Any of three poles, or a test button, must be able to release a breaker's latch. One insulating bar across the poles passes on the push. Distances are from its turning axis.

- Bearings: round seats for 4 mm, open toward the line end, in two steel plates, 28 mm apart inside and 1.5 mm thick. The outer poles' rooms are 27 mm wide, at 35 mm pitch.
- In each pole a screw tip pushes toward the line end, 10.5 mm in front of the axis and 3.95 mm to its load side. An armature strikes the same side, up to 8 mm in front of the axis.
- The button's 3 mm stem is 46.5 mm left of centre and 15 mm toward the line end. It rests 2.6 mm in front of the axis and moves 3.5 mm.
- At the centre a hardened steel catch, 1 mm thick, props the latch with about 100 N toward the axis. About 5° of turn must free it.
- A return spring of 4.2 mm bore presses 7 mm in front of the axis.
- 200,000 a year.

The bar joins three live poles, so it is moulded in flame-retardant, glass-filled PBT, which is stiff and hardly swells with moisture. It is moulded over the steel catch, which fixes the catch's position to the axis without a later fitting step.

A flat body 7 mm wide runs through all poles, with 4 mm round journals where it passes the plates. The catch's 100 N bends the centre span. Ribs on both faces make it 6 mm deep there and hold the stress to about 30 MPa.

Each pole has a 12 mm wide paddle with a raised rib, 0.25 mm from the screw's tip, so little of the screw's travel is lost. The button's arm starts 1.1 mm clear of the stem. The remaining 2.4 mm at 15 mm radius turn the bar about 9°, against the 5° needed. A small cone on the centre paddle seats the spring.

CAD program (CadQuery, mm):

```python
"""Trip bar. Lies with z toward the line end and y toward the panel."""

import cadquery as cq

PITCH = 35
SEAM = 48
DRAFT = 0.6
PLAY = 0.2
SIDE_ROOM = 27
BUTTON = (-46.5, -17)
FRAME_X = 14
TRIP_AT, TRIP_JOURNAL, TRIP_SEAT, RIB_H = -32 + SEAM * 1j, 4, 7j, 3.7
CATCH_T, CATCH_W, CATCH_FROM, CATCH_TO = 1, 8, -1, 9.4


def two(x, y):
    return [(-x, y), (x, y)]


def poles(*ys):
    return [(x, y) for y in ys for x in POLES]


POLES = (-PITCH, 0, PITCH)


def mirrored(half):
    """The corners of a symmetric outline from those of its right half."""
    return half + [(-x, y) for x, y in reversed(half)]


def slab(places, w, l, z0, z1, r=0):
    """Blocks of w x l at z0 that narrow by the draft toward z1."""
    plane = cq.Plane((0, 0, z0), (1, 0, 0), (0, 0, z1 - z0))
    outline = cq.Sketch().rect(w, l)
    if r:
        outline = outline.vertices().fillet(r)
    block = cq.Workplane(plane).placeSketch(outline).extrude(abs(z1 - z0), taper=DRAFT).val()
    return cq.Workplane("XY").pushPoints(places).eachpoint(lambda loc: block.moved(loc))


CATCH = mirrored([(CATCH_W / 2, CATCH_FROM), (CATCH_W / 2, 0.5), (CATCH_W / 2 - 1, 1), (CATCH_W / 2 - 1, CATCH_TO)])


def make_catch():
    return (
        cq.Workplane("XZ")
        .polyline(CATCH)
        .close()
        .extrude(CATCH_T / 2, both=True)
        .edges("|Y and (not (<X or >X))")
        .fillet(0.5)
        .edges("|Y and (<X or >X)")
        .fillet(0.3)
    )


bar = cq.Workplane("YZ").circle(TRIP_JOURNAL / 2).extrude(1.5 * PITCH / 2, both=True)
for z in (TRIP_JOURNAL / 2 + 0.1, -TRIP_JOURNAL / 2 - 0.1):
    bar = bar.union(slab([(0, 0)], 2 * (FRAME_X - PLAY), 7, 0, z))
    bar = bar.union(slab(two(PITCH, 0), SIDE_ROOM - 1, 7, 0, z))
bar = bar.union(slab(poles(-8), 12, 10, 0, -2, 1))  # paddles
bar = bar.union(slab(poles(-8.5), 3, 8, -2, -RIB_H))  # struck by calibration screw and armature
bar = bar.union(slab([(BUTTON[0] + 0.8, 0)], 4.4, 3.2, 2, BUTTON[1] - TRIP_AT.real + 3))  # pressed by the button
for way in (1, -1):
    bar = bar.union(slab([(0, 0)], 2 * FRAME_X - 1, 3.2, 2 * way, 3 * way))  # ribs carry the latch's thrust to the side plates
bar = bar.union(cq.Workplane("XY").center(0, -TRIP_SEAT.imag).circle(3.4 / 2).extrude(1.8, taper=15))
bar = bar.cut(make_catch())

result = bar
```
